Where a 6.3 mm encoder lead leaves a motor's rear cover, this part closes the opening against water jets and eases the lead's bend; 50,000 a year. With y measured from the shaft's axis and z from the cover's rim, the opening lies between flanks 19.8 mm apart at the rim, leaning in 1° each, and ends at z = 15.3, and the cover's outside there runs from y = 28 at the rim to 35 at z = 11.8 and back to 32.75 at the top. The lead runs outwards along y at z = 5.1, a 6.7 mm metal barrel crimped on it reaches y = 25.3, three rails 1 mm wide and 1.2 high stand on each flank at y = 25, 22.8 and 20.6, of which the inner two hold the barrel's flange, the bottom rests on a gasket, and the cover slides on along z after the lead is in place.

The part has to seal against flanks, roof edge, gasket and lead at once, so it is one block of NBR that fills the opening and carries on the cover's outer slope.

It is 0.3 mm oversize against each flank and at the top, so the cover squeezes it in sliding on. The lead's hole is 5.8 mm, which grips the 6.3 mm jacket.

A slot 1.2 mm wide in each side takes the flank's outermost rail, and the block ends at y = 23.4, against the next one. The rails enter along z with the cover and then stop the block from being pulled out with the lead. A 6.4 mm counterbore grips the crimped barrel, so lead and block go in together.

Outside, a boot tapers from 10 to 8.4 mm and ends at y = 37, which softens the bend. The mould parts down the middle, round a stepped pin that forms both bores.

The part in build123d (millimetres):

```python
"""Encoder grommet."""

from functools import cache
from build123d import *

FLANGE_W = 60
COVER_DEPTH = 22.8
COVER_WALL = 1.8
CROWN_H = 3
HOOD_HALF, HOOD_FOOT, HOOD_RIDGE, HOOD_RIDGE_Z, HOOD_BACK, HOOD_SEAM_Z = 11.7, 28, 35, 11.8, 26, 15.3
RAIL_Y, RAIL_W, RAIL_H, RAIL_PITCH = 25, 1, 1.2, 2.2  # three in each flank of the hood: the outer two hold the grommet, the inner two the anchor
MOULD_DRAFT = 1
OUTLET_Z, OUTLET_FLOOR, BOOT_D, BOOT_TIP_D, BOOT_TOP = 5.1, 23.4, 10, 8.4, 37
LEAD_SQUEEZE, NECK_SQUEEZE, HOOD_SQUEEZE = 0.5, 0.15, 0.3  # tight on the lead, over its diameter; on the crimped barrel, all round; against each flank and at the top
ENCODER_LEAD_D = 6.3
ANCHOR_T = 0.8
ANCHOR_L = 4
ANCHOR_WALL = 0.5
ANCHOR_BITE = 0.6
STANDING = (Align.CENTER, Align.CENTER, Align.MIN)


def outline(corners):
    """A closed outline through corners (x, y) or (x, y, radius)."""
    with BuildSketch() as sketch:
        Polygon(*[c[:2] for c in corners], align=None)
        for x, y, *radius in corners:
            if radius and radius[0] > 0:
                fillet(sketch.vertices().sort_by_distance((x, y, 0))[0], radius[0])
    return sketch.sketch


COVER_TOP = COVER_DEPTH + CROWN_H
ROOF_SLOPE = (HOOD_RIDGE - HOOD_BACK) / (COVER_TOP - HOOD_RIDGE_Z)
HOOD_SEAM_Y = HOOD_RIDGE - ROOF_SLOPE * (HOOD_SEAM_Z - HOOD_RIDGE_Z)
ENCODER_ANCHOR_Y = RAIL_Y - 1.5 * RAIL_PITCH - ANCHOR_T / 2


def hood_body(profile, half):
    """The hood between its drafted flanks; profile is (y, z)."""
    with BuildPart() as hood:
        extrude(Plane.YZ * outline(profile), FLANGE_W / 2, both=True)
        with BuildSketch():
            Rectangle(2 * half, 2 * FLANGE_W)
        extrude(amount=COVER_TOP + 1, taper=MOULD_DRAFT, mode=Mode.INTERSECT)
    return hood.part


def barrel_room():
    """The counterbore in the encoder grommet, which is tight on the anchor's barrel."""
    with BuildPart() as room:
        with Locations(Location((0, ENCODER_ANCHOR_Y + ANCHOR_L, OUTLET_Z), (90, 0, 0))):
            Cylinder((ENCODER_LEAD_D - ANCHOR_BITE) / 2 + ANCHOR_WALL - NECK_SQUEEZE, FLANGE_W, align=STANDING)
    return room.part


@cache
def make_encoder_grommet():  # closes the hood's front slope, in the cover's coordinates
    half = HOOD_HALF - COVER_WALL
    with BuildPart() as grommet:
        add(hood_body([(OUTLET_FLOOR, 0), (HOOD_FOOT, 0), (HOOD_RIDGE, HOOD_RIDGE_Z, 1), (HOOD_SEAM_Y, HOOD_SEAM_Z + HOOD_SQUEEZE), (OUTLET_FLOOR, HOOD_SEAM_Z + HOOD_SQUEEZE)], half + HOOD_SQUEEZE))
        with Locations(Location((0, HOOD_FOOT - 1, OUTLET_Z), (-90, 0, 0))):
            Cone(BOOT_D / 2, BOOT_TIP_D / 2, BOOT_TOP - HOOD_FOOT + 1, align=STANDING)
            Hole((ENCODER_LEAD_D - LEAD_SQUEEZE) / 2)
        add(barrel_room(), mode=Mode.SUBTRACT)
        with Locations((-half, RAIL_Y, 0), (half, RAIL_Y, 0)):
            Box(2 * RAIL_H + 0.4, RAIL_W + 0.2, 2 * COVER_TOP, mode=Mode.SUBTRACT)
    return grommet.part


result = make_encoder_grommet()
```
